Design the last compound gear before the output sector of a 40 Nm valve actuator. Heights count from the boss under it.

- Axle: fixed 6 mm pin; a plate closes the room at 22.5 mm.
- Drives a sector: 66 teeth to the full circle, module 1.5, shift -0.3, 58.5 mm away, from 1.5 to 10.7 mm.
- Driven by a pinion: 12 teeth, module 1, shift +0.3, 33 mm away, from 9.5 to 22.1 mm. Below that pinion is a wheel of 21 mm radius.
- A casting comes within 28.5 mm of the axle line above 14.7 mm, and within 27.5 mm above 19.5 mm.
- Turns at about 2.3 rpm, both ways, greased for life.
- 10,000 a year; no gear-cutting machines in house.

The sector needs 40 Nm at 49.5 mm radius, so this gear's small teeth push with 808 N. That calls for steel. Sintering presses both sets of teeth in one stroke, and no undercut stands in the way.

The centre distances give 12 teeth of module 1.5 and 54 of module 1. On the sector's 9.2 mm face, a form factor of 0.3 gives 808 / (9.2 × 1.5 × 0.3) = 195 MPa at the tooth root, to be proved in a life test.

The pinion is 11.5 mm long and overlaps the sector at both ends. The wheel starts above it, 0.8 mm clear of the sector. It carries only 269 N, so 5.5 mm of thickness is enough, and its 27.7 mm tip radius clears the casting. A 12 mm hub rises to 0.4 mm below the plate. The bore is 6.06 mm.

The model, in build123d:

```python
"""Fifth gear. Heights count from the actuator's mounting face, so the boss under the gear, the brief's zero, is at z = 27."""

import math
from build123d import *

PLATE_Z = 49.5
PLATE_T = 2.5
PLATE_TOP = PLATE_Z + PLATE_T
MODULES, WHEELS, PINION, SHIFT = (0.5, 0.5, 0.6, 0.8, 1, 1.5), (42, 51, 54, 51, 54, 66), 12, 0.3
AXLES = {1: (3, 26, 35.6), 2: (3, 26, 33), 3: (3, 26, 32), 4: (4, 30, 32), 5: (6, 35, 27)}  # pin, its length, top of its boss
GEAR_TOP = PLATE_Z - 0.4
GEAR_PLAY = 0.06
WHEEL_Z = {1: (45, 48), 2: (41.5, 44.3), 3: (45.2, 48.8), 4: (32.5, 36.5), 5: (38.5, 44)}


def polar(r, angle, origin=(0, 0)):
    return origin[0] + r * math.cos(math.radians(angle)), origin[1] + r * math.sin(math.radians(angle))


def circle(d, at=(0, 0)):
    return Pos(*at) * Face(Wire.make_circle(d / 2))


def drafted(sketch, z0, z1, angle=0):
    """The sketch extruded from z0 to z1; its sides lean in by angle on the way."""
    solids = [Solid.extrude(Pos(0, 0, z0) * face, (0, 0, z1 - z0)) for face in sketch.faces()]
    if angle:
        start = Plane((0, 0, z0), z_dir=(0, 0, z1 - z0))
        solids = [s.draft([f for f in s.faces() if abs(f.normal_at().Z) < 0.01], start, angle) for s in solids]
    return solids[0] if len(solids) == 1 else Compound(solids)


def teeth(module, count, shift, backlash=0.1):
    """A 20 degree involute gear with round roots and a tooth on +x; backlash in modules."""
    alpha, pitch = math.radians(20), module * count / 2
    base, tip, root = pitch * math.cos(alpha), pitch + module * (1 + shift), pitch - module * (1.25 - shift)
    involute = lambda a: math.tan(a) - a
    half = lambda r: math.degrees((math.pi / 2 + 2 * shift * math.tan(alpha) - backlash / 2) / count + involute(alpha) - involute(math.acos(base / r)))
    start, step, arcs = max(base, root + 0.3 * module), 360 / count, []
    flank = (start, (start + tip) / 2, tip)
    for a in (k * step for k in range(count)):
        rise, fall = [polar(r, a - half(r)) for r in flank], [polar(r, a + half(r)) for r in reversed(flank)]
        arcs += [rise, (rise[2], polar(tip, a), fall[0]), fall, (fall[2], polar(root, a + step / 2), polar(start, a + step - half(start)))]
    return Face(Wire([Edge.make_three_point_arc(*arc) for arc in arcs]))


def compound_gear(n, pinion, *hubs, backlash=0.1, play=GEAR_PLAY):
    """Gear n: a wheel, a pinion between two heights, and hubs (diameter, from, to, draft) that take the end play."""
    with BuildPart() as gear:
        add(drafted(teeth(MODULES[n - 1], WHEELS[n - 1], -SHIFT, backlash), *WHEEL_Z[n]))
        add(drafted(teeth(MODULES[n], PINION, SHIFT, backlash), *pinion))
        for d, *reach in hubs:
            add(drafted(circle(d), *reach))
        Hole((AXLES[n][0] + play) / 2, PLATE_TOP)
    return gear.part


result = compound_gear(5, (AXLES[5][2], WHEEL_Z[5][0]), (12, WHEEL_Z[5][1], GEAR_TOP))
```
